Inside a hollow robot joint, a bundle of three cores, 8.6 mm across, must be kept off a motor shaft that spins at about 2,280 rpm. This part does that. It turns slowly with the joint's output and also carries the output encoder's ring.

Positions are from the outer face of the output flange's floor:
- 0 to 10 mm: flange bore, Ø21.06 mm, bonded
- 11.5 to 15.5 mm: lip seal for a Ø22 mm shaft, with grease outside it; it spins with the motor shaft, and the tube is pushed through it, encoder end first
- 16.5 to 158 mm: motor shaft bore, Ø24 mm
- 158 to 162 mm: ball bearing in that shaft, bore Ø20 mm, which must slide on
- 167 to 172 mm: encoder ring on a clamp hub, bore Ø19 mm

The load is light. Two per robot, 120 a year.

A drawn 6061 tube is nearly the finished part, so only its two ends are turned.

The body stays at Ø22 mm, which is the lip seal's size and runs 1 mm clear of the motor shaft all round. The lip rubs at 2.6 m/s and wants about 45 HRC without lengthwise marks, but drawn 6061 has only about 95 HB, and die lines. So the band from 10 to 17 mm is polished, hard-anodised to 50 µm and polished again to Ra 0.2 to 0.4 µm, with the other seats masked. The coating adds 0.05 mm to the diameter, so the first polish takes the band down to between 21.90 and 21.95 mm. The first 10 mm are cut to Ø21: this is the bonded seat, and its shoulder sets how far the tube enters the flange.

Towards the other end the diameters step down, so that each part slides over the seat beyond its own. The body comes down to the journal in a taper of 20° to the axis, 2.8 mm long, which ends at 157 mm. It opens the seal's lip on its way through: the free lip is about 21 mm wide, and a 0.3 mm chamfer would come down only to 21.4 mm and could fold it. The bearing runs on a journal of 19.985 mm. That journal starts 1 mm before the bearing, so the taper never presses on the inner ring. The last 5 mm are Ø19 for the encoder's clamp hub.

The bore is 16 mm. It leaves the 8.6 mm bundle loose enough to twist, and still leaves a 1.5 mm wall under the encoder ring, the thinnest place. Both ends of the bore are chamfered to spare the insulation.

The part in build123d (millimetres):

```python
"""Cable tube 32. z = 0 is the joint's gear seat; the outer face of the output flange's floor, from which the brief measures, is at z = -63."""

from build123d import *

class Sizes(dict):
    def __getattr__(self, name):
        return self[name]


FLOAT = 0.015  # play of a bearing ring or hub that slides on its seat (H7, g6)
LARGE = Sizes(d=112, play=0.06, length=19, wall=8, screw=5, count=8, cup=25)
STATOR_Z = 15
PLATE = 10
BRAKE_LENGTH = 23
ENCODER_RING = 5
HEAD_HEIGHT = 10
TAIL_WIDTH = 4
LIP_TAPER = 2.8  # length of the taper that opens the seal's lip, at 20 degrees to the axis
BOARD = 1.6
LOW_SPACER = 50
ARM_BUS = Sizes(socket="Large bus socket", cores=(3.9, 3.9, 3.6), circle=4.7)  # 6 mm2
WRIST_BUS = Sizes(socket="Bus socket", cores=(2.7, 2.7, 3.6), circle=3.8)  # 2.5 mm2
BIG_BOARD = Sizes(name="Large driver board", d=104, hole=18, spacers=47, spacer=45, sockets=46, inner=26, notches=47, notch=10, bus=ARM_BUS, fused=WRIST_BUS, lead=5)


def joint_sizes(**given):
    """The sizes of a joint, with the places along its axis that follow from them."""
    j = Sizes(**given)
    j.gear_length = j.hat + j.race + 1 + j.ring
    j.rim = j.gear_length + j.flange + j.cup.cup
    j.nose_z, j.cam_z = -j.gear_length + 6.5, -j.gear_length + 20.5
    j.plate_z = STATOR_Z + j.stack + 1
    j.brake_z = j.plate_z + PLATE
    j.encoder_z = j.brake_z + BRAKE_LENGTH
    j.tail_z = j.encoder_z + 1 + ENCODER_RING
    j.tube_z = j.encoder_z + HEAD_HEIGHT + 1 + ENCODER_RING
    j.board_z = j.brake_z + LOW_SPACER
    j.cap_z = j.board_z + BOARD + j.board.spacer
    j.key_zs = (j.cam_z - 7, j.brake_z + 8)
    return j


JOINT_32 = joint_sizes(size=32, ratio=161, r=73, hub=64, length=128, shoulder=88, corner=8, branch=LARGE, cup=LARGE, flange=10, pads=(52, 48),
                       gear=142, split=118, spline=110, flex=80, hat=5, race=27, ring=20, outer_circle=132, inner_circle=100, screw=5, screw_length=40,
                       stator=115, air_gap=70, stack=44, shaft=35, nose=32, bore=24, bearing=47, tube=22, tube_bore=16, tail=Sizes(number=6704, bore=20, d=27),
                       chamber=138, plate_circle=127, plate_screw=4, brake=80, preload=350, board=BIG_BOARD)


def chamfered(points):
    """A closed half section through (diameter, z) or (diameter, z, chamfer), with the chamfers cut."""
    out = []
    for k, (d, z, *size) in enumerate(points):
        for other in (points[k - 1], points[(k + 1) % len(points)]) if size else ():
            way = Vector((other[0] - d) / 2, other[1] - z).normalized() * size[0]
            out.append((d + 2 * way.X, z + way.Y))
        out += [] if size else [(d, z)]
    return out


def section(points, plane=Plane.XZ):
    """That half section as a sketch to revolve."""
    with BuildSketch(plane) as sketch:
        Polygon(*[(d / 2, z) for d, z in chamfered(points)], align=None)
    return sketch.sketch


def cable_tube_profile(j):
    """Bonded seat in the flange, seal, taper for the seal's lip, journal that slides into the bearing in the motor shaft's tail, seat of the encoder ring.
    The first 7 of the body, under the seal, are hard-anodised and polished."""
    low, neck, seat, journal = -j.gear_length - j.flange, j.tail_z - TAIL_WIDTH - 1, j.tube_z - ENCODER_RING, j.tail.bore - FLOAT
    return [(j.tube_bore, low, 0.3), (j.tube - 1, low, 0.3), (j.tube - 1, -j.gear_length), (j.tube, -j.gear_length), (j.tube, neck - LIP_TAPER), (journal, neck), (journal, seat, 0.2),
            (j.tail.bore - 1, seat), (j.tail.bore - 1, j.tube_z, 0.3), (j.tube_bore, j.tube_z, 0.3)]


j = JOINT_32

with BuildPart() as tube:
    revolve(section(cable_tube_profile(j)))

result = tube.part
```
